Please design the base of a 40 g ducted quadcopter. Datum: floor under its centre, nose at -y.

- Four upright motors, 7 mm across, 16 long, at x and y ±27.58, top faces at z 18.6. Leads, two of 0.6 mm each, leave below, toward the centre.
- 35 mm propellers, blades from z 19.8 to 24.3, shielded all round. They pull off with 20 N; the motors must stay.
- Cell 17 x 36 x 6.8 mm, underside at z 7.5, slid in from the tail under a foam pad 18.5 x 11 x 5 mm at y 1.5, which tips its nose down.
- Circuit board on four grommets, 2.2 mm high, bore 2.5 mm, 18.4 mm out on both axes, undersides at z 20.1.
- Cover screwed on at (±24, 0) and (0, 24), z 21.4.
- Camera barrel, 8 mm, axis at z 15.8, clamped from below at (±11.3, -25.3).
- Two 1 mm power wires, held at the tail.
- All screws thread-forming, 1.4 x 5 mm.

It falls 0.7 m onto hard floors. 20,000 a year.

Everything hangs on this piece and it takes every fall, so I mould it whole in PP, which bends before it cracks. Nearly all walls are drafted along z, and two mould plates do without slides.

Each duct is 0.8 mm thick at its throat, which has a radius of 17.7 mm, and flares upward, which leaves at least 0.3 mm round the blades. In the flare the wall thins to 0.63 mm. Two thin struts and a 3.8 mm arm carry the motor sleeve. The arm is open below and takes the leads.

The bore is 6.92 mm at the foot, and four ribs grip higher up. I estimate 30 N, more than the 20 N that pull a propeller. A loop foot under each motor meets the floor.

Two hoops, 18 mm wide inside, carry the cell. The front one has a 2.2 mm deep scoop that lifts the tipped nose. Four claws keep the pad in its pocket.

The board's posts have 2.5 mm spigots for the grommets and blind pilots, so no screw reaches the cell. A slotted clip squeezes the power wires.

The part in CadQuery (millimetres):

```python
"""Frame."""

import math
import cadquery as cq

WHEELBASE = 78
HALF = WHEELBASE / 2 / math.sqrt(2)
ROTORS = {"front right": (225, 1, 87), "front left": (315, -1, 68), "rear left": (45, 1, 67), "rear right": (135, -1, 1)}
BEARINGS = [bearing for bearing, _, _ in ROTORS.values()]
DRAFT = 1
SHUT_OFF = 3  # draft where steel shuts on steel
BASE_Z, DECK_Z, LIP_Z = 15.8, 18.4, 24.3  # lower edge of the ducts, top of struts and webs, top of the lips
THROAT_R, DUCT_WALL, LIP_R, LIP_EDGE = 17.7, 0.8, 20.6, 0.5
MOUTH_R, FLARE_Z = 20, 19.2  # the bell mouth ends at this radius; the outside flares from this height
STRUT_T, STRUT_ANGLE, STRUT_ROOT = 0.8, 60, 1
STRUT_END, STRUT_END_Z = 0.25, 21.2  # each strut ends in a small rib outside the duct; it runs on up into the flare, where its end would be an undercut
ARM_W, ARM_WALL = 3.8, 0.75
WINDOW_AT, WINDOW_L, LEAD_SLOT = 9, 3, 0.75  # window in the arm, over a finger that keeps the leads in; they slip past its tip
RIB_T, RIB_ANGLE, GUSSET_R = 0.9, 22.5, 22.4
LEDGE_R = 21.6  # a pressed canopy comes down on the gussets' tops
BRACE_ANGLE, CHANNEL_END_R = 25, 1  # a brace slopes from the middle gusset, over the rounded end of the leads' channel, down to a hoop's leg
SLEEVE_D, SLEEVE_BORE, SLEEVE_Z = 8.8, 6.92, 10.6
GRIP_D, GRIP_ANGLE, LEAD_IN = 6.86, 24, 1  # the foot grips the can's lower end, and four ribs along the sleeve its middle: about 30 N in all
FOOT_W, FOOT_T, FOOT_R, FOOT_TAPER = 2.2, 1.1, 1.9, 2.5
SEAT_Z, SEAT_W = 2.6, 0.6  # shoulders that the motor stops on
HOLE_SQUARE = 26  # the flight board's standard hole square, set as a diamond
POST_AT = HOLE_SQUARE / math.sqrt(2)
POST_D, POST_Z, POST_FLOOR = 3.4, 20.1, 0.75  # blind pilots keep the screws from the cell
COLLAR_D, SPIGOT_D = 4.2, 2.5  # a damper stands on each post's collar; the spigot runs through it, and the screw seats on the spigot
EAR_AT, EAR_Z, EAR_D, EAR_T, EAR_RIM = 24, 21.4, 4.6, 1.5, 0.7  # ears for the canopy's screws
RISER_AT, RISER_W, RISER_LEAN = 21.4, 3, 4
TAB_Y, TAB_W, TAB_Z = 5.5, 3.4, 10  # tabs under the side webs
CLIP_X, CLIP_Z, CLIP_TOP, CLIP_W, CLIP_T, CLIP_SLOT = 3.6, 21.5, 23.7, 3.2, 1.6, 0.8  # the clip squeezes the power lead's two wires, and a peg of the canopy shuts it
BAY_W, BAY_Z, BAY_FRONT, BAY_BACK, BAY_WALL = 18, 7.5, -13.5, 13.5, 0.95  # the cell has 0.5 of room at each side, and 1.5 above to swell into
HOOP_RAMP, HOOP_EDGE = 0.6, 0.3  # length and drop of the bevel on a hoop's edge
FRONT_HOOP = (-8.25, 4.5, 3, 2.2)  # the pad tips the cell's nose down on its way in, and this ramp scoops it up
HOOPS = [FRONT_HOOP, (10.5, 3, HOOP_RAMP, HOOP_EDGE)]
STOP_Z, STOP_GUSSET = 9.5, 30
PAD_Y, POCKET_L, POCKET_Z = 1.5, 11.6, 17.6
CLAW_X, CLAW_W, CLAW_REACH, CLAW_T = 4.5, 5, 0.8, 0.7  # four claws in the pocket bite into the pad, each under a window for the mould's steel
BRIDGE_Y, BRIDGE_T, LUG_X, LUG_D, LUG_Z = -25.3, 2.4, 11.3, 3.6, 18.9
BRIDGE_CORE_X, BRIDGE_CORE_L, BRIDGE_CORE_T = 7.4, 5, 0.9  # the bridge is cored from below where it meets the ducts
GATE_PAD_D = 2.2
SCREW_D = 1.4
PILOT_D, PILOT_LEAD, CLEAR_D = 1.1, 0.25, 1.7
POST_PILOT_DRAFT = 0.6  # the posts' pilots are 5 diameters deep
BOSS_D = 3
DAMPER_FLANGE = 0.7
DAMPER_SQUEEZE = 0.25
BOARD_T = 0.8
BOARD_Z = POST_Z + DAMPER_FLANGE
BOARD_TOP = BOARD_Z + BOARD_T
SPIGOT_Z = BOARD_TOP + DAMPER_FLANGE - DAMPER_SQUEEZE
HOLDER_D = 8
SADDLE_NIP = 0.04  # with the camera's clamp tight on the lugs, the bridge stands so far into the camera's barrel


def slope(degrees):
    return math.tan(math.radians(degrees))


def turned(body, angle):
    return body.rotate((0, 0, 0), (0, 0, 1), angle)


def rotor_place(body, bearing):
    """On a rotor's axis, with x pointing away from the middle."""
    return turned(body.translate((WHEELBASE / 2, 0, 0)), bearing)


POSTS = [(POST_AT, 0), (0, POST_AT), (-POST_AT, 0), (0, -POST_AT)]
EARS = [(EAR_AT, 0), (0, EAR_AT), (-EAR_AT, 0)]
LUGS = [(LUG_X, BRIDGE_Y), (-LUG_X, BRIDGE_Y)]


def tapered(width, length, z0, z1, lean_x=DRAFT, lean_y=DRAFT, at=(0, 0)):
    """A block that is width x length at z1 and narrows toward z0."""
    shrink = 2 * abs(z1 - z0)
    return (
        cq.Workplane("XY", origin=(*at, z0))
        .rect(width - shrink * slope(lean_x), length - shrink * slope(lean_y))
        .workplane(offset=z1 - z0)
        .rect(width, length)
        .loft(ruled=True)
    )


def peg(d, z0, z1, lean=DRAFT, at=(0, 0)):
    """A round post that is d across at z0 and narrows toward z1."""
    height = abs(z1 - z0)
    cone = cq.Solid.makeCone(d / 2, d / 2 - height * slope(lean), height, cq.Vector(*at, z0), cq.Vector(0, 0, math.copysign(1, z1 - z0)))
    return cq.Workplane(obj=cone)


DUCT_R = THROAT_R + DUCT_WALL
LIP_LOW = LIP_Z - LIP_EDGE
LEAN = (DECK_Z - BASE_Z) * slope(0.6)
CLAWS = [(side * CLAW_X, PAD_Y + end * (POCKET_L - BAY_WALL - CLAW_REACH - 0.3) / 2) for side in (1, -1) for end in (1, -1)]
HOOP_SPREAD = 2 * (DECK_Z - BAY_Z + BAY_WALL) * slope(SHUT_OFF)  # a hoop's legs are so much wider at the deck
RAIL_X = BAY_W / 2 + BAY_WALL / 2 + (DECK_Z - BAY_Z) * slope(0.5)


def flare_middle(start, end):
    """The middle of the arc that leaves start upward, leaning out by the draft, and runs to end."""
    dx, dy = end[0] - start[0], end[1] - start[1]
    bulge = math.tan((math.radians(90 - DRAFT) - math.atan2(dy, dx)) / 2)
    return (start[0] + end[0] - dy * bulge) / 2, (start[1] + end[1] + dx * bulge) / 2


def duct_air():
    """The air inside one duct: a bell mouth, the throat and a slight diffuser."""
    throat, mouth = (THROAT_R, DECK_Z), (MOUTH_R, LIP_Z)
    return (
        cq.Workplane("XZ")
        .polyline([mouth, (0, LIP_Z), (0, BASE_Z), (THROAT_R + LEAN, BASE_Z), throat])
        .threePointArc(flare_middle(throat, mouth), mouth)
        .close()
        .revolve(360, (0, 0, 0), (0, 1, 0))
    )


def duct_cone():
    """The gussets behind a duct fall from their ledges to the deck along this cone."""
    return cq.Workplane(obj=cq.Solid.makeCone(GUSSET_R, LEDGE_R, LIP_LOW - DECK_Z, cq.Vector(0, 0, DECK_Z), cq.Vector(0, 0, 1)))


def motor_room():
    """The drafted bore for the motor's can, with its four ribs, its shoulders, and the room for the leads below."""
    r = SLEEVE_BORE / 2
    room = (
        cq.Workplane("XZ")
        .polyline([(0, FOOT_T), (r - SEAT_W - 0.1, FOOT_T), (r - SEAT_W, SEAT_Z), (r, SEAT_Z), (r + (DECK_Z - SEAT_Z) * slope(0.55), DECK_Z), (0, DECK_Z)])
        .close()
        .revolve(360, (0, 0, 0), (0, 1, 0))
        .edges("<Z")
        .fillet(FOOT_R - FOOT_T)
    )
    rib = (
        cq.Workplane("XZ")
        .polyline([(GRIP_D / 2, SLEEVE_Z), (r + 0.3, SLEEVE_Z), (r + 0.3, DECK_Z - 0.1), (GRIP_D / 2 + (DECK_Z - LEAD_IN - SLEEVE_Z) * slope(0.55), DECK_Z - LEAD_IN)])
        .close()
        .revolve(GRIP_ANGLE, (0, 0, 0), (0, 1, 0))
    )
    for k in range(4):
        room = room.cut(turned(rib, 45 + 90 * k - GRIP_ANGLE / 2))
    return room


def foot_band():
    """What is left of the sleeve below its lower rim: the loop foot, square to the arm."""
    return tapered(FOOT_W + 2 * SLEEVE_Z * slope(FOOT_TAPER), 2 * SLEEVE_D, 0, SLEEVE_Z, FOOT_TAPER, 0)


def arm_window():
    return tapered(WINDOW_L, ARM_W - 2 * ARM_WALL, BASE_Z + ARM_WALL, DECK_Z, SHUT_OFF, 0.5, (-WINDOW_AT, 0))


def rotor_unit():
    """One duct with its two struts, its arm, the motor sleeve and the loop foot."""
    above_foot = cq.Workplane("XY", origin=(0, 0, SLEEVE_Z)).circle(SLEEVE_D).extrude(DECK_Z)
    sleeve = peg(SLEEVE_D, DECK_Z, 0, 0.5).edges("<Z").fillet(FOOT_R).intersect(foot_band().union(above_foot))

    inner, outer = SLEEVE_D / 2 - 0.5, THROAT_R + DUCT_WALL / 2
    below_strut = (
        cq.Workplane("XZ")
        .polyline([(0, 0), (outer + 1, 0), (outer + 1, BASE_Z), (THROAT_R - 1, BASE_Z), (inner, BASE_Z - STRUT_ROOT), (0, BASE_Z - STRUT_ROOT)])
        .close()
        .extrude(STRUT_T, both=True)
    )
    strut = tapered(outer - inner, STRUT_T + 0.05, BASE_Z - STRUT_ROOT, DECK_Z, 0, 0.5, ((inner + outer) / 2, 0)).cut(below_strut)

    flare, lip = (DUCT_R, FLARE_Z), (LIP_R, LIP_LOW)
    unit = (
        cq.Workplane("XZ")
        .polyline([flare, (DUCT_R - (FLARE_Z - BASE_Z) * slope(0.6), BASE_Z), (0, BASE_Z), (0, LIP_Z), (LIP_R - 0.25, LIP_Z), (LIP_R - 0.02, LIP_Z - 0.2), lip])
        .threePointArc(flare_middle(flare, lip), flare)
        .close()
        .revolve(360, (0, 0, 0), (0, 1, 0))
    )
    strut_end = tapered(4 * STRUT_END, STRUT_T + 0.2, BASE_Z, STRUT_END_Z, at=(DUCT_R - STRUT_END, 0))
    for side in (1, -1):
        unit = unit.union(turned(strut_end, side * STRUT_ANGLE))
    unit = unit.cut(duct_air()).union(sleeve)
    for side in (1, -1):
        unit = unit.union(turned(strut, side * STRUT_ANGLE))
    arm = tapered(outer - inner, ARM_W, BASE_Z, DECK_Z, 0, 0.5, (-(inner + outer) / 2, 0))
    return unit.union(arm).cut(motor_room())


def lead_channel():
    """The arm is open below, from the sleeve through the duct's wall."""
    start, end = SLEEVE_D / 2, GUSSET_R - 1
    channel = tapered(end - start, ARM_W - 2 * ARM_WALL, DECK_Z - ARM_WALL, BASE_Z, at=(-(start + end) / 2, 0))
    return channel.edges(">Z").edges("<X").fillet(CHANNEL_END_R)


def hoop_floor(width, ramp, drop):
    """All that lies under a hoop's floor, which falls away to both edges."""
    edge, fall = width / 2 + BAY_WALL * slope(SHUT_OFF), 2 * drop
    front, back = HOOP_RAMP - edge, edge - ramp
    return (
        cq.Workplane("YZ")
        .polyline([(front - fall * HOOP_RAMP / HOOP_EDGE, BAY_Z - fall), (back + 2 * ramp, BAY_Z - fall), (back, BAY_Z), (front, BAY_Z)])
        .close()
        .extrude(BAY_W, both=True)
    )


def hoop_room(y, width, ramp, drop):
    """The room inside a hoop."""
    room = tapered(BAY_W + 2 * (DECK_Z - BAY_Z) * slope(0.5), width + HOOP_SPREAD, BAY_Z - drop, DECK_Z, 0.5, SHUT_OFF)
    return room.cut(hoop_floor(width, ramp, drop)).translate((0, y, 0))


def hoop(y, width, ramp, drop):
    """Two legs and a floor, whose underside follows the ramp."""
    band = tapered(2 * RAIL_X + BAY_WALL, width + HOOP_SPREAD, BAY_Z - BAY_WALL - drop + HOOP_EDGE, DECK_Z, 0.5, SHUT_OFF, (0, y))
    return band.cut(hoop_room(y, width, ramp, drop)).cut(hoop_floor(width, ramp, drop).translate((0, y, -BAY_WALL)))


def claw_windows():
    return [tapered(CLAW_W + 0.4, CLAW_REACH + 0.4, BASE_Z + CLAW_T, DECK_Z, SHUT_OFF, 1, (x, y)) for x, y in CLAWS]


def pilot(x, y, mouth, end, lean=0):
    """The hole for a thread-forming screw, with its lead-in. A drafted one has its size halfway down."""
    depth = end - mouth
    flare = (abs(depth) - PILOT_LEAD) * slope(lean) / 2
    return (
        cq.Workplane("XZ", origin=(x, y, mouth))
        .polyline([(0, 0), (SCREW_D / 2 + 0.05, 0), (PILOT_D / 2 + flare, math.copysign(PILOT_LEAD, depth)), (PILOT_D / 2 - flare, depth), (0, depth)])
        .close()
        .revolve(360, (0, 0, 0), (0, 1, 0))
    )


def post_pilots():
    return [pilot(x, y, SPIGOT_Z, BASE_Z + POST_FLOOR, POST_PILOT_DRAFT) for x, y in POSTS]


def web_arc():
    """The middle line of a web: it leaves two neighbouring ducts square to their walls. Returns its end and its apex, for the web on +x."""
    turn = math.radians(45 - RIB_ANGLE)
    x, y = HALF - GUSSET_R * math.sin(turn), HALF - GUSSET_R * math.cos(turn)
    return (x, y), (x - y * math.tan(turn / 2), 0)


def web_outline(width, z):
    """A slot along the web's middle line, with round ends."""
    (x, y), (apex_x, _) = web_arc()
    turn = math.radians(45 - RIB_ANGLE)
    r = width / 2
    dx, dy = r * math.cos(turn), r * math.sin(turn)
    return (
        cq.Workplane("XY", origin=(0, 0, z))
        .moveTo(x - dx, -y - dy)
        .threePointArc((apex_x - r, 0), (x - dx, y + dy))
        .threePointArc((x + dy, y + dx), (x + dx, y - dy))
        .threePointArc((apex_x + r, 0), (x + dx, -y + dy))
        .threePointArc((x + dy, -y - dx), (x - dx, -y - dy))
        .close()
        .val()
    )


def make_quarter():
    """A rotor unit with its gussets, its brace and the way for the leads."""
    rib_start = THROAT_R + DUCT_WALL / 2
    reach = WHEELBASE / 2 - RAIL_X * math.sqrt(2)
    gusset = (
        tapered(GUSSET_R - rib_start, RIB_T + 0.1, BASE_Z, LIP_LOW, 0, 0.5, (-(GUSSET_R + rib_start) / 2, 0))
        .intersect(duct_cone().union(cq.Workplane("XY").circle(GUSSET_R + 1).extrude(DECK_Z)))
        .cut(duct_air())
    )

    lower, upper = [tapered(reach - LEDGE_R, RIB_T - 0.05, z, DECK_Z, 0, 0.5, (-(reach + LEDGE_R) / 2, 0)) for z in (BAY_Z, LIP_LOW)]
    fall = slope(BRACE_ANGLE)
    brace_side = (
        cq.Workplane("XZ")
        .polyline([
            (-reach, DECK_Z),
            (-reach, BASE_Z + (GUSSET_R - reach) * fall),
            (-LEDGE_R, BASE_Z + (GUSSET_R - LEDGE_R) * fall),
            (-LEDGE_R, DECK_Z + (reach - LEDGE_R) * fall),
        ])
        .close()
        .extrude(RIB_T, both=True)
    )
    brace = lower.union(upper).intersect(brace_side)

    quarter = rotor_unit()
    for k in (-1, 0, 1):
        quarter = quarter.union(turned(gusset, k * RIB_ANGLE))
    quarter = quarter.union(brace).cut(lead_channel())
    finger = ARM_W - 1.5 * ARM_WALL - LEAD_SLOT
    quarter = quarter.union(tapered(WINDOW_L - 0.3, finger, BASE_Z, BASE_Z + ARM_WALL, SHUT_OFF, 0, (-WINDOW_AT, (finger + ARM_WALL - ARM_W) / 2)))
    return quarter.cut(arm_window())


def make_bridge():
    bridge = tapered(2 * LUG_X, BRIDGE_T + 0.1, BASE_Z, LIP_LOW, 0, 0.5, (0, BRIDGE_Y))
    for bearing in BEARINGS[:2]:
        bridge = bridge.cut(rotor_place(duct_air(), bearing))
    for side in (1, -1):
        bridge = bridge.cut(tapered(BRIDGE_CORE_L, BRIDGE_CORE_T, LIP_LOW - DUCT_WALL, BASE_Z, 0.6, 0.6, (side * BRIDGE_CORE_X, BRIDGE_Y)))
    bridge = bridge.union(peg(GATE_PAD_D, LIP_LOW, LIP_Z, 5, (0, BRIDGE_Y)))
    for lug in LUGS:
        bridge = bridge.union(peg(LUG_D, DECK_Z, BASE_Z, at=lug)).union(peg(LUG_D, DECK_Z, LUG_Z, at=lug))
    return bridge.cut(cq.Workplane("XZ", origin=(0, BRIDGE_Y, BASE_Z - SADDLE_NIP)).circle(HOLDER_D / 2).extrude(BRIDGE_T, both=True))


def make_ear():
    around_riser = (
        cq.Workplane("XZ")
        .polyline([(POST_AT, DECK_Z), (RISER_AT, DECK_Z), (RISER_AT + (EAR_Z - DECK_Z) * slope(RISER_LEAN), EAR_Z), (POST_AT, EAR_Z)])
        .close()
        .polyline([(RISER_AT + 0.9, BASE_Z), (EAR_AT + 1, BASE_Z), (EAR_AT + 1, EAR_Z - EAR_T), (RISER_AT + 1.05, EAR_Z - EAR_T)])
        .close()
        .extrude(RISER_W, both=True)
    )
    at = EARS[0]
    return (
        tapered(EAR_AT - POST_AT, RISER_W, DECK_Z - EAR_T, EAR_Z, 0, DRAFT, ((EAR_AT + POST_AT) / 2, 0))
        .union(peg(EAR_D, EAR_Z, EAR_Z - EAR_T, at=at))
        .cut(around_riser)
        # a rim locates the canopy's boss
        .union(peg(EAR_D, EAR_Z, EAR_Z + EAR_RIM, at=at))
        .cut(peg(BOSS_D + 0.3, EAR_Z + EAR_RIM, EAR_Z, 6, at))
        .cut(cq.Workplane("XY", origin=(EAR_AT, 0, 0)).circle(CLEAR_D / 2).extrude(LIP_Z))
    )


def make_clip():
    """Beside the rear ear."""
    upright = (True, True, False)
    slot = cq.Workplane("XY", origin=(CLIP_X, EAR_AT, CLIP_Z)).box(CLIP_SLOT, CLIP_T, CLIP_TOP, centered=upright)
    return (
        cq.Workplane("XY", origin=(CLIP_X, EAR_AT, EAR_Z - EAR_T))
        .box(CLIP_W, CLIP_T, CLIP_TOP - EAR_Z + EAR_T, centered=upright)
        .cut(slot)
    )


def make_bay():
    """Two rails, cross bars, the pad's pocket, two hoops, and an end wall with its cheeks and gusset."""
    between = (PAD_Y - POCKET_L / 2, PAD_Y + POCKET_L / 2)
    bay = tapered(2 * RAIL_X, POCKET_L, POCKET_Z, DECK_Z, 0, 0, (0, PAD_Y))
    for back, z in ((BAY_BACK, BASE_Z), (FRONT_HOOP[0], STOP_Z)):
        for side in (1, -1):
            bay = bay.union(tapered(BAY_WALL, back - BAY_FRONT + BAY_WALL, z, DECK_Z, 0.5, 0.5, (side * RAIL_X, (BAY_FRONT + back) / 2)))
    for y, z in ((BAY_FRONT, STOP_Z), *[(y, BASE_Z) for y in (*between, BAY_BACK)]):
        bay = bay.union(tapered(2 * RAIL_X, BAY_WALL, z, DECK_Z, 0, 0.5, (0, y)))
    for x, y in CLAWS:
        bay = bay.union(tapered(CLAW_W, CLAW_REACH + 0.3, BASE_Z, BASE_Z + CLAW_T, SHUT_OFF, SHUT_OFF, (x, y + math.copysign(0.3, y - PAD_Y))))
    for window in claw_windows():
        bay = bay.cut(window)
    for side in (1, -1):
        bay = bay.union(tapered(RIB_T, POST_AT - BAY_BACK, BASE_Z, DECK_Z, 0.5, 0, (0, side * (POST_AT + BAY_BACK) / 2)))

    foot_y = BAY_FRONT - BAY_WALL
    gusset_side = (
        cq.Workplane("YZ")
        .polyline([(foot_y, STOP_Z), (BAY_FRONT, STOP_Z), (BAY_FRONT, DECK_Z), (foot_y - (DECK_Z - STOP_Z) * slope(STOP_GUSSET), DECK_Z)])
        .close()
        .extrude(RIB_T, both=True)
    )
    bay = bay.union(tapered(RIB_T, POST_AT - BAY_BACK, STOP_Z, DECK_Z, 0.5, 0, (0, -(POST_AT + BAY_BACK) / 2)).intersect(gusset_side))
    for sizes in HOOPS:
        bay = bay.union(hoop(*sizes))
    return bay


def make_centre():
    (end_x, end_y), apex = web_arc()
    web_foot = RIB_T - 2 * (DECK_Z - BASE_Z) * slope(0.5)
    web = cq.Workplane(obj=cq.Solid.makeLoft([web_outline(RIB_T, DECK_Z), web_outline(web_foot, BASE_Z)], True))
    ear = make_ear()

    centre = make_bay()
    for k in range(4):
        centre = centre.union(turned(web, 90 * k))
    for k in range(len(EARS)):
        centre = centre.union(turned(ear, 90 * k))
    centre = centre.union(make_clip())
    tab_x, tab_turn = apex[0] + (end_x - apex[0]) * (TAB_Y / end_y) ** 2, RIB_ANGLE * TAB_Y / end_y
    tab = tapered(RIB_T + 0.3, TAB_W, TAB_Z, DECK_Z, DRAFT, SHUT_OFF)
    for side in (1, -1):
        centre = centre.union(turned(tab, -side * tab_turn).translate((side * tab_x, TAB_Y, 0)))
    for post in POSTS:
        for d, z0, z1 in ((POST_D, DECK_Z, BASE_Z), (COLLAR_D, DECK_Z, POST_Z), (SPIGOT_D, POST_Z, SPIGOT_Z)):
            centre = centre.union(peg(d, z0, z1, at=post))
    for hole in post_pilots():
        centre = centre.cut(hole)
    return centre


def make_frame():
    quarter = make_quarter()
    frame = make_centre().union(make_bridge())
    for bearing in BEARINGS:
        frame = frame.union(rotor_place(quarter, bearing))
    for x, y in LUGS:
        frame = frame.cut(pilot(x, y, BASE_Z, LUG_Z))
    return frame


result = make_frame()
```
